Background: this is the hand-turned closure of a generator's gasoline tank. A separate spring bar and rubber ring are fixed inside it. Heights run from the filler neck's flat sealing face.

- Neck: 68 mm outside, mouth 55 mm. Two lugs, 17 mm wide and 1 mm thick, reach inward to a 48 mm bore.
- Rubber ring: 64 mm outside, 46.3 mm bore, 3 mm thick, to be pressed to 2.7 mm. It must stay in the cap and may be notched.
- Spring bar: seat 0.5 mm below the face, two 4.2 mm tapping screws 14 mm apart. It pulls with about 80 N. Its ends, at right angles to the line of the screws, lie under the lugs when the cap is shut.
- A quarter turn between shut and free, with a positive stop at both ends.
- Turning takes about 2.5 N m, with wet or gloved hands.
- Top no more than 26 mm above the face, below the top of the carrying handles.
- Gasoline, sun, rain. 40,000 a year.

Gasoline and a steady spring load point to glass-filled nylon, PA6-GF30, injection moulded with 2.5 mm walls.

I make the cap 100 mm across, so 2.5 N m needs 50 N at the rim. Six lobes and a fine knurl give a wet hand its hold. The knurl's 78 grooves lie 4 degrees apart, but I leave out those 12 degrees either side of each lobe's middle: for their lowest 5 mm they would run inside the lobe's flank, as 1.2 mm holes behind a skin that thins from 0.7 mm to nothing. The cap is 24 mm high, and its top lies 22 mm above the sealing face.

Inside, a narrow ring of 60 mm mean diameter presses the rubber 2.7 mm above the face. A spigot of about 47 mm stretches the rubber's 46.3 mm bore slightly and so keeps it in the cap. Two bosses with 3.5 mm cores carry the spring bar at its height.

The stops are ribs that reach through notches in the rubber into the mouth, to 26.8 mm radius, and overlap the lugs by 2.8 mm. One pair meets the lugs' sides when the cap is shut, the other a quarter turn back. All these features point down, so a plain two-part mould releases them.

The model, in CadQuery:

```python
"""Fuel cap. z = 0 is its lower rim, 2 mm below the neck's sealing face; FILLER_Z and CAP_Z are heights above the tank's seam."""

from math import cos, radians, sin
import cadquery as cq

TANK_T = 1
FILLER_Z = 54
NECK_H = 10
NECK_BORE = 48
CAP_D = 100
CAP_H = 24
CAP_LOBES = 6
CAP_Z = 62
CAP_SCREWS = 14
NECK_MOUTH = 55
LUG_W = 17
SEAL_T = 3
SEAL_SQUEEZE = 0.3
CAP_BAR_PRELOAD = 0.5
WALL = 2.5


def polar(r, angle):
    return r * cos(radians(angle)), r * sin(radians(angle))


def pair(w, h):
    return [(i * w / 2, i * h / 2) for i in (-1, 1)]


def turned(points):
    """Revolves corners (radius, z) or (radius, z, fillet) about z."""
    corners = [p[:2] for p in points]
    section = cq.Sketch().polygon(corners + corners[:1])
    for r, z, size in [p for p in points if len(p) == 3]:
        section = section.vertices(cq.selectors.NearestToPointSelector((r, z, 0))).fillet(size).reset()
    return cq.Workplane("XZ").placeSketch(section).revolve(360, (0, 0, 0), (0, 1, 0))


SEAL_Z = FILLER_Z + NECK_H - SEAL_SQUEEZE - CAP_Z
CAP_BAR_Z = FILLER_Z + NECK_H - TANK_T + CAP_BAR_PRELOAD - CAP_Z


def stop_ribs(reach, play=0):
    """One pair meets the neck's lugs when the cap is shut, the other a quarter turn back."""
    side = LUG_W / 2 + 1.5
    return (
        cq.Sketch()
        .push(pair(50, 2 * side)).rect(14, 3 + play).reset()
        .push(pair(2 * side, 50)).rect(3 + play, 14).reset()
        .circle(reach, mode="i")
        .circle(NECK_BORE / 2 - 1.5, mode="s")
    )


def cap_form(inset):
    r, top = CAP_D / 2 - inset, CAP_H - inset
    star = turned([(0, 0), (r - 3.5, 0), (r - 3.8, 12.5 - inset), (r - 12, 14 - inset), (r - 16, CAP_H + 1), (0, CAP_H + 1)])
    bar = cq.Workplane("XY").rect(CAP_D + 10, 22 - 2 * inset).extrude(CAP_H + 2, taper=6)
    for i in range(CAP_LOBES // 2):
        star = star.union(bar.rotate((0, 0, 0), (0, 0, 1), 360 * i / CAP_LOBES))
    form = turned([(0, 0), (r, 0), (r - 0.4, 19.5 - inset, 6 - inset), (30, top, 20), (0, top)])
    return form.intersect(star)


top, ring = CAP_H - 2, SEAL_Z + SEAL_T
spigot = SEAL_Z + 0.6

part = cap_form(0).cut(cap_form(WALL))
part = part.union(turned([(29, ring), (31, ring), (31.3, top), (28.7, top)]))  # presses the seal
part = part.union(
    turned([(NECK_BORE / 2 - 2.1, spigot), (NECK_BORE / 2 - 0.4, spigot), (NECK_BORE / 2 - 0.15, top), (NECK_BORE / 2 - 2.4, top)])
)  # holds the seal

# ribs and screw bosses grow downwards: the YX plane faces -z
part = part.union(
    cq.Workplane("YX", origin=(0, 0, top)).placeSketch(stop_ribs(30.2, 0.4)).extrude(top - ring, taper=0.6)
)
part = part.union(
    cq.Workplane("YX", origin=(0, 0, ring)).placeSketch(stop_ribs(NECK_MOUTH / 2 - 0.7, 0.1)).extrude(ring + 0.3, taper=0.8)
)
part = part.union(
    cq.Workplane("YX", origin=(0, 0, top)).pushPoints(pair(CAP_SCREWS, 0)).circle(9 / 2).extrude(top - CAP_BAR_Z, taper=0.7)
)
part = part.cut(
    cq.Workplane("XY", origin=(0, 0, CAP_BAR_Z))
    .pushPoints(pair(0, CAP_SCREWS))
    .circle(3.5 / 2)
    .extrude(top - 0.5 - CAP_BAR_Z, taper=0.55)
)
part = part.cut(turned([(25.5, CAP_H - 0.6), (27.5, CAP_H - 0.6), (28, CAP_H), (25, CAP_H)]))

groove = cq.Solid.makeCone(0.6, 1.1, 22)
knurl = (
    cq.Workplane("XY", origin=(0, 0, -1))
    # none 12 degrees either side of a lobe's middle, where a groove would run inside the lobe's flank
    .pushPoints([polar(CAP_D / 2 - (0 if (i + 2) % 15 < 5 else 3.5), 4 * i) for i in range(90) if (i + 3) % 15 not in (0, 6)])
    .eachpoint(lambda loc: groove.moved(loc), True)
)
part = part.cut(knurl)

result = part
```
